The wrist of a palletizing robot hangs on a 50 mm shaft through the upper arm's hub, 150 mm wide about z = 0. From that pivot, x runs rearward and y up. An M12 set screw, let in from above at z = 101 mm, locks the shaft by a groove. The tool axis is upright at x = -280 mm. A reducer bolts on from below at y = -225 (204 mm pilot, twelve M10 on 238 mm), and its motor from above at y = -160 (110 mm spigot, four M10 on 165 mm). The motor's pinion reaches the reducer through an oil room. A levelling rod's 50 mm pin is pressed in from the face z = -100, at x = -315, y = 248; its pull of 5.5 kN, doubled in hard stops, acts at z = -175. The tool weighs 180 kg and is turned with up to 2,000 N m. Dusty halls; 100 a year.

Three separate places have to be held in line: the pivot, the tool drive and the levelling pin. One ductile iron casting does it without joints.

Two cheeks with a 164 mm gap straddle the arm's hub and are bored for the shaft. They run down to a ring of 142 mm radius and are tied by a web. The ring is 65 mm high between its reducer and motor faces, so both are centred on one axis, and its hollow is the oil room.

A horn rises beside the arm to the levelling pin. It is a plate 38 mm thick, and the rod pulls 53 mm from its middle. With the rod near level, 11 kN twists the horn with 580 N m, about 13 MPa of shear in its 114 x 38 mm section near the pin.

The sloping web has a level ledge for its row of drilled holes, so that the drill enters square.

The model, in CadQuery:

```python
"""Wrist housing."""

import math
import cadquery as cq

DRAFT = 1.5  # degrees, sand castings
STOCK = 4  # on machined faces of castings
EDGE_BREAK, BOSS_BREAK = 0.5, 1.5  # chamfers on plates, and round the faced bosses of castings, where the draft takes some of it
TOOL_OUT = 280
FRONT_PIN = (-315, 248)  # the levelling rod's pin, from the wrist's pivot
JOURNAL = 50
WRIST_GAP, WRIST_FACE = 82, 126
EYE_MIDDLE = 175
EYE_HALF = 25
PIN_BOSS = 38  # radius of the bosses that the rods' pins are pressed into
PIN_REACH = 50
LOCK_SCREW = 12
LOCK_LENGTH = 25
LOCK_GROOVE = (11, 3)
RING_RADIUS, RING_TOP, TOOL_FACE = 142, -160, -283
MOTOR_SPIGOT, MOTOR_CIRCLE = 110, 165
REDUCER_PILOT, REDUCER_FLANGE, CASE_CIRCLE, CASE_COUNT = 204, 58, 238, 12
CENTRE = [(0, 0)]


def polar(radius, angle, centre=(0, 0)):
    return centre[0] + radius * math.cos(math.radians(angle)), centre[1] + radius * math.sin(math.radians(angle))


def ring(circle, count, start=0.0, centre=(0, 0)):
    return [polar(circle / 2, start + 360 * k / count, centre) for k in range(count)]


def grid(length, width, centre=(0, 0)):
    return [(centre[0] + sx * length / 2, centre[1] + sy * width / 2) for sx, sy in ((-1, -1), (1, -1), (1, 1), (-1, 1))]


def moved(spots, by):
    return [(x + by[0], y + by[1]) for x, y in spots]


def oblong(centre, size, radius):
    return [(x, y, radius) for x, y in grid(size[0] - 2 * radius, size[1] - 2 * radius, centre)]


def contour(circles, plane, level):
    """The wire of a belt laid anticlockwise round circles (x, y, radius); a negative radius is a hollow."""
    sketch = cq.Workplane(plane).workplane(offset=level)
    if len(circles) == 1:
        x, y, radius = circles[0]
        return sketch.moveTo(x, y).circle(radius).val()
    following = circles[1:] + circles[:1]
    normals = [math.degrees(math.atan2(b[1] - a[1], b[0] - a[0]) - math.acos((a[2] - b[2]) / math.dist(a[:2], b[:2]))) for a, b in zip(circles, following)]
    for k, a in enumerate(circles):
        sweep = (normals[k] - normals[k - 1]) % 360 - (360 if a[2] < 0 else 0)
        start, middle, end = (polar(a[2], normals[k - 1] + sweep * share, a) for share in (0, 0.5, 1))
        sketch = sketch.lineTo(*start) if k else sketch.moveTo(*start)
        sketch = sketch.threePointArc(middle, end)
    return sketch.close().val()


def slab(circles, foot, top, edge=0, draft=DRAFT, plane=cq.Plane.XY()):
    """A contour drawn from foot to top with draft, its top edge rounded."""
    lean = abs(top - foot) * math.tan(math.radians(draft))
    drawn = [(x, y, radius - lean) for x, y, radius in circles]
    piece = cq.Workplane(obj=cq.Solid.makeLoft([contour(circles, plane, foot), contour(drawn, plane, top)], True))
    if edge:
        piece = piece.faces(">Z" if top > foot else "<Z").edges().fillet(edge)
    return piece


def twin(circles, half, edge=0, middle=0):
    """A slab to both sides of a parting plane."""
    return slab(circles, middle, middle + half, edge).mirror("XY", (0, 0, middle), union=True)


def turned(profile, plane=cq.Plane.XY()):
    """A profile of (radius, height) revolved about the plane's normal."""
    section = cq.Plane(plane.origin, plane.xDir, plane.yDir * -1)
    return cq.Workplane(section).polyline(profile).close().revolve(360, (0, 0, 0), (0, 1, 0))


def side(up, level=0.0, centre=(0, 0, 0)):
    """The plane of a face that looks along the axis named, at that coordinate."""
    axis, sign = "XYZ".index(up[1]), 1 if up[0] == "+" else -1
    origin = [level if k == axis else centre[k] for k in range(3)]
    return cq.Plane(tuple(origin), (0, 1, 0) if axis == 0 else (1, 0, 0), tuple(sign * (k == axis) for k in range(3)))


PITCH = {3: 0.5, 4: 0.7, 5: 0.8, 6: 1.0, 8: 1.25, 10: 1.5, 12: 1.75, 16: 2.0, 20: 2.5, 24: 3.0}
CLEARANCE = {3: 3.4, 4: 4.5, 5: 5.5, 6: 6.6, 8: 9, 10: 11, 12: 13.5, 16: 17.5, 20: 22, 24: 28}
DRILL_POINT = math.tan(math.radians(31))


def placed(room, up, level, spots):
    """The room of a feature at each of its spots, its z axis out of the metal."""
    axis = "XYZ".index(up[1])
    return [room.val().moved(cq.Location(side(up, level, (*spot[:axis], 0, *spot[axis:])))) for spot in spots]


def seat(up, level, spots, d, clear=STOCK + 1):
    """A faced circle, or a rectangle if d is two sizes; all is cleared to some height above it."""
    if isinstance(d, tuple):
        room = slab(oblong((0, 0), d, min(12, min(d) / 2 - 0.5)), 0, clear, draft=0)
    else:
        room = turned([(0, 0), (d / 2, 0), (d / 2, clear), (0, clear)])
    return placed(room, up, level, spots)


def bore(up, level, spots, d, depth, lead=1.0):
    r = d / 2
    return placed(turned([(0, 0), (r + lead, 0), (r, -lead), (r, -depth), (0, -depth)]), up, level, spots)


def broken(up, level, spots, d, corner=0, lead=BOSS_BREAK):
    """The chamfer round a face: a circle, or a rounded rectangle if d is two sizes."""
    depth = lead + 0.5
    circles = oblong((0, 0), d, corner) if corner else [(0, 0, d / 2)]
    outer, inner = ([(x, y, radius + grown - lead) for x, y, radius in circles] for grown in (2 * depth + 0.1, depth))
    room = slab(outer, 0, -depth, draft=45).cut(slab(inner, -depth, 0, draft=45))
    return placed(room, up, level, spots)


def drilled(up, level, spots, d, depth, sink=0):
    r = d / 2
    mouth = [(0, 0), (r + sink, 0), (r, -sink)] if sink else [(0, 0), (r, 0)]
    return placed(turned([*mouth, (r, -depth), (0, -depth - r * DRILL_POINT)]), up, level, spots)


def tapped(up, level, spots, d, depth, pitch=0):
    pitch = pitch or PITCH[d]
    r, pilot, end = d / 2, round((d - pitch) * 20) / 40, -depth - 3 * pitch
    room = turned([(0, 0), (r, 0), (r, -depth), (pilot, -depth), (pilot, end), (0, end - pilot * DRILL_POINT)])
    return placed(room, up, level, spots)


def fork_bore(spot, gap, face, d, boss):
    """Both cheeks of a fork, faced and bored each from its side, and then honed in line."""
    rooms = []
    for up, hand in SIDES:
        rooms += seat(up, hand * face, [spot], boss) + bore(up, hand * face, [spot], d, face - gap + 2)
    return rooms


def lock_holes(up, spot, level, journal, boss):
    """The way of a lock screw, from the rim of a fork's near cheek into its bore"""
    along, across = spot if up == "+X" else spot[::-1]
    spots, thread = [(across, level)], LOCK_LENGTH - LOCK_GROOVE[1]
    return [*drilled(up, along + boss, spots, CLEARANCE[LOCK_SCREW], boss - journal / 2 - thread, BOSS_BREAK),
            *tapped(up, along + journal / 2 + thread, spots, LOCK_SCREW, thread + 5)]


def clamp_holes(up, level, spots, depth=2):
    """They stay open, so their mouths are countersunk. Without a depth, this is only the far mouth of holes drilled from the other side."""
    return drilled(up, level, spots, CLEARANCE[6], depth, EDGE_BREAK)


SIDES = (("+Z", 1), ("-Z", -1))
TOOL_AT = (-TOOL_OUT, 0)
TOOL_PLANE = side("+Y", 0, (-TOOL_OUT, 0, 0))
RING_FOOT = TOOL_FACE + REDUCER_FLANGE
HORN_FACE, HORN_MIDDLE = PIN_REACH + EYE_HALF - EYE_MIDDLE, -122
LOCK_LEVEL = (WRIST_GAP + WRIST_FACE) / 2 - 3
WRIST_PLUGS = [(-86, -14), (-86, 14)]  # filler and vent, from the tool axis
WRIST_CLAMPS = [(-128, -62), (-196, -140)]
HORN_HOLES = [(-335, 170), (-275, 150)]
WRIST_BOSS, MOTOR_PLINTH = 61, ((146, 146), 16)  # the radius of the pivot's bosses; size and corner of the motor's seat
WEB_LEDGE, LEDGE_SIZE = (-115, -137), (16, 48)  # level faces on the sloping web, for the drill and the screws' heads
WEB_CLAMPS = [(WEB_LEDGE[0], z) for z in range(-66, 67, 22)]  # clamping holes
WRIST_CUTS = [
    # pivot
    *fork_bore((0, 0), WRIST_GAP, WRIST_FACE, JOURNAL, 126),
    *lock_holes("+Y", (0, 0), LOCK_LEVEL, JOURNAL, 68),
    *broken("+Z", WRIST_FACE, CENTRE, 2 * WRIST_BOSS),
    *broken("-Z", -WRIST_FACE, CENTRE, 2 * WRIST_BOSS),
    # rod pin
    *seat("+Z", HORN_FACE, [FRONT_PIN], 80),
    *bore("+Z", HORN_FACE, [FRONT_PIN], JOURNAL, 40),
    *broken("+Z", HORN_FACE, [FRONT_PIN], 2 * PIN_BOSS),
    # reducer seat, pilot and screws
    *seat("-Y", RING_FOOT, [TOOL_AT], 2 * RING_RADIUS + 4),
    *broken("-Y", RING_FOOT, [TOOL_AT], 2 * (RING_RADIUS - 4)),
    *bore("-Y", RING_FOOT, [TOOL_AT], REDUCER_PILOT, 15),
    *tapped("-Y", RING_FOOT, ring(CASE_CIRCLE, CASE_COUNT, 180 / CASE_COUNT, TOOL_AT), 10, 26),
    # motor seat, spigot and screws
    *seat("+Y", RING_TOP, [TOOL_AT], (152, 152)),
    *broken("+Y", RING_TOP, [TOOL_AT], *MOTOR_PLINTH),
    *bore("+Y", RING_TOP, [TOOL_AT], MOTOR_SPIGOT, 9),
    *tapped("+Y", RING_TOP, ring(MOTOR_CIRCLE, 4, 45, TOOL_AT), 10, 19),
    # oil plugs
    *tapped("+Y", RING_TOP - STOCK, moved(WRIST_PLUGS, TOOL_AT), 16, 15, 1.5),
    # clamping
    *drilled("+Y", RING_TOP - STOCK, moved(WRIST_PLUGS, TOOL_AT), 8, 34),  # these become the oil ways
    *clamp_holes("+Z", WRIST_FACE - STOCK, WRIST_CLAMPS, 43),
    *clamp_holes("-Z", HORN_MIDDLE - 19, WRIST_CLAMPS + HORN_HOLES, 62),
    *clamp_holes("+Z", HORN_FACE + 3, HORN_HOLES),
    *clamp_holes("+Y", WEB_LEDGE[1] + LEDGE_SIZE[1] / 2, WEB_CLAMPS, LEDGE_SIZE[1] + 2),
    *clamp_holes("-Y", WEB_LEDGE[1] - LEDGE_SIZE[1] / 2, WEB_CLAMPS),
]


def wrist_cheek(hand):
    cheek = slab([(0, 0, 68), (-150, 30, -62), (-245, -185, 22), (-195, -195, 26)], hand * WRIST_GAP, hand * (WRIST_FACE - STOCK), 8)
    return cheek.faces("<Z" if hand > 0 else ">Z").edges().fillet(3)


def wrist_body():
    foot, top = RING_FOOT - STOCK, RING_TOP - STOCK
    metal = [
        turned([(0, foot), (RING_RADIUS - 4, foot), (RING_RADIUS - 4, top - 34), (RING_RADIUS, top - 30), (RING_RADIUS, top - 5), (RING_RADIUS - 5, top), (0, top)], TOOL_PLANE),
        slab(oblong((0, 0), *MOTOR_PLINTH), top - 5, RING_TOP + STOCK, plane=TOOL_PLANE),
        twin([(-190, -194, 20), (-78, -108, 12), (-165, -172, 16)], WRIST_GAP + 10),  # web between the cheeks
        slab(oblong(WEB_LEDGE, LEDGE_SIZE, 2), -WRIST_GAP - 10, WRIST_GAP + 10, draft=0),
        twin([(*FRONT_PIN, 57), (-336, -180, 30), (-205, -186, 30), (-100, -50, 36), (-105, 92, -75)], 19, 9, HORN_MIDDLE),
        slab([(*FRONT_PIN, PIN_BOSS)], HORN_MIDDLE, HORN_FACE + STOCK),
        *[slab([(*spot, radius)], HORN_MIDDLE, HORN_FACE + 3, 3) for spot, radius in zip([*HORN_HOLES, (-305, 122)], (22, 13, 10))],
        slab([(-96, -132, 13)], WRIST_GAP, WRIST_FACE - 16, 4),  # pip under the near cheek
        *[wrist_cheek(hand) for hand in (1, -1)],
        *[slab([(0, 0, WRIST_BOSS)], hand * (WRIST_GAP + 10), hand * (WRIST_FACE + STOCK)) for hand in (1, -1)],
    ]
    cores = [
        turned([(0, foot), (96, foot), (95, top - 32), (90, top - 27), (49, top - 26), (47, top + 10), (0, top + 10)], TOOL_PLANE),
        slab([(-80, -50, 13), (-158, -146, 13), (-142, -152, 13), (-56, -76, 13)], WRIST_FACE, WRIST_FACE - 18, 4, 15),
        twin([(0, 0, 23)], WRIST_FACE + 10),
        slab([(*FRONT_PIN, 21)], HORN_FACE + 10, HORN_MIDDLE - 25),
        slab([(*FRONT_PIN, 28)], HORN_MIDDLE - 20, HORN_MIDDLE - 15),
    ]
    body = metal[0].val().fuse(*(piece.val() for piece in metal[1:])).clean()
    return body.cut(*(core.val() for core in cores)).clean()


housing = wrist_body().cut(*WRIST_CUTS).clean()

result = cq.Workplane(obj=housing)
```
